- Spreads a walking aid's push over the front of the thigh: 47 N, and 150 N sideways when someone lifts the unit by it.
- Datum: the tilt pin's axis, pin 5 mm. x runs down the thigh, y across, z away from it.
- The mount above reaches from x = -25 to 19, and its underside lies about 9 mm below the pin. It has room for hinge parts between y = 17.1 and 21.4 on each side, up to 5.9 mm above the axis.
- The shell must tilt from -8 to +20 degrees on the mount, and stop there.
- A cushion 8 mm thick lies inside; its face is 32 mm below the pin.
- Thighs are 40 to 55 cm round. A 25 mm strap pulls at each side.
- Sweat and rain. Make 1,600 a year.

Thighs of 40 to 55 cm have radii of 64 to 88 mm. The shell is a piece of cylinder with an 82 mm outside and a 2.2 mm wall, so the cushion's face comes to 72 mm, within that span.

It is 110 mm across the thigh and about 81 long at its longest, 37 mm out to each side, drawn in to 72 in the middle. The corners, rounded to 18 mm, bring it back to about 73 at the strap slots. Each strap has a slot 27 x 4 mm, with about 4.5 mm of material outside it.

Two lugs, about 3.4 mm thick at y = ±19, rise to the pin and widen to 30 mm at their feet. Between them stand two ribs, with tops 10.6 and 14.7 mm below the pin. The mount tips onto one at 8 degrees and onto the other at 20.

Everything draws along z, so the mould needs no slides; the 5.1 mm pin hole is drilled later. Glass-filled nylon keeps lugs and strap bars stiff.

The model, in CadQuery:

```python
"""Thigh shell."""

from math import asin, atan2, cos, hypot, radians, sin, sqrt, tan
import cadquery as cq

CUFF_TILTS = (-8, 20)  # a tapering thigh tilts the cuff by about 14
CUFF_HOLE = 5.1
MOUNT_FROM = -25
MOUNT_H = 18.4
MOUNT_TAPER = 1
THIGH_R, THIGH_TOP, THIGH_WALL, THIGH_L, THIGH_W, THIGH_CORNER, THIGH_WAIST = 82, -22, 2.2, 98, 110, 18, 72
LUG_Y, LUG_T, LUG_L, LUG_R, TILT_STOP_X, TILT_STOP_T = 19, 3.4, 30, 5.2, 14, 1.6
STRAP_SLOT_Y, STRAP_SLOT_L, STRAP_SLOT_W = 48.5, 27, 4


def level(z):
    return cq.Workplane("XY", origin=(0, 0, z))


def thigh_drum(depth):
    """The thigh as a cylinder, that far under the shell's outer face."""
    return (
        cq.Workplane("YZ", origin=(-1.5 * THIGH_L, 0, THIGH_TOP - THIGH_R))
        .circle(THIGH_R - depth)
        .extrude(3 * THIGH_L)
    )


def thigh_height(y, depth=0):
    return THIGH_TOP - THIGH_R + sqrt((THIGH_R - depth) ** 2 - y * y)


def mount_underside(x, tilt):
    """How far the mount reaches down at x when it is tilted toward that end."""
    half = MOUNT_H / 2 - (x - MOUNT_FROM) * tan(radians(MOUNT_TAPER))
    return -abs(x) * tan(radians(tilt)) - half / cos(radians(tilt))


def thigh_blank():
    """The thigh shell as it leaves the mould."""
    rim, foot = thigh_height(THIGH_W / 2, THIGH_WALL), thigh_height(LUG_Y + LUG_T) - 1
    outline = (
        cq.Workplane("XY")
        .moveTo(THIGH_L / 2, -THIGH_W / 2)
        .threePointArc((THIGH_WAIST / 2, 0), (THIGH_L / 2, THIGH_W / 2))
        .lineTo(-THIGH_L / 2, THIGH_W / 2)
        .threePointArc((-THIGH_WAIST / 2, 0), (-THIGH_L / 2, -THIGH_W / 2))
        .close()
        .val()
    )
    shell = (
        level(rim - 1)
        .placeSketch(cq.Sketch().face(outline).vertices().fillet(THIGH_CORNER))
        .extrude(THIGH_TOP - rim + 2, taper=1)
        .intersect(thigh_drum(0))
    )

    lean = atan2(LUG_L / 2, -foot) - asin(LUG_R / hypot(LUG_L / 2, foot))
    side = (
        cq.Sketch()
        .polygon([(-LUG_L / 2, foot), (LUG_L / 2, foot), (0, LUG_R / sin(lean)), (-LUG_L / 2, foot)])
        .vertices(">Y")
        .fillet(LUG_R)
    )
    section = cq.Sketch().trapezoid(LUG_T + 0.5, LUG_R + 1 - foot, 89.4)
    for way, tilt in zip((1, -1), map(abs, CUFF_TILTS)):
        draft = (
            cq.Workplane("YZ", origin=(0, way * LUG_Y, (LUG_R + 1 + foot) / 2))
            .placeSketch(section)
            .extrude(LUG_L, both=True)
        )
        lug = (
            cq.Workplane("XZ", origin=(0, way * LUG_Y, 0))
            .placeSketch(side)
            .extrude(LUG_T, both=True)
            .intersect(draft)
        )
        # the mount tips onto these
        stop = rib(2 * LUG_Y, TILT_STOP_T, foot, mount_underside(way * TILT_STOP_X, tilt)).translate(
            (way * (TILT_STOP_X - TILT_STOP_T / 2), 0, 0)
        )
        shell = shell.union(lug).union(stop)

    return shell.cut(thigh_drum(THIGH_WALL)).cut(strap_slots())


def strap_slots():
    slot = cq.Sketch().rect(STRAP_SLOT_L, STRAP_SLOT_W).vertices().fillet(1)
    return (
        level(thigh_height(STRAP_SLOT_Y + STRAP_SLOT_W, THIGH_WALL))
        .placeSketch(slot)
        .extrude(14, taper=-1)
        .translate((0, STRAP_SLOT_Y, 0))
        .mirror("XZ", union=True)
    )


def rib(length, thickness, z_root, z_tip):
    """A rib along y with 0.6 degrees of draft a side."""
    return level(z_root).rect(thickness, length).extrude(z_tip - z_root, taper=0.6)


result = thigh_blank().cut(
    cq.Workplane("XZ").circle(CUFF_HOLE / 2).extrude(THIGH_W, both=True)
)
```
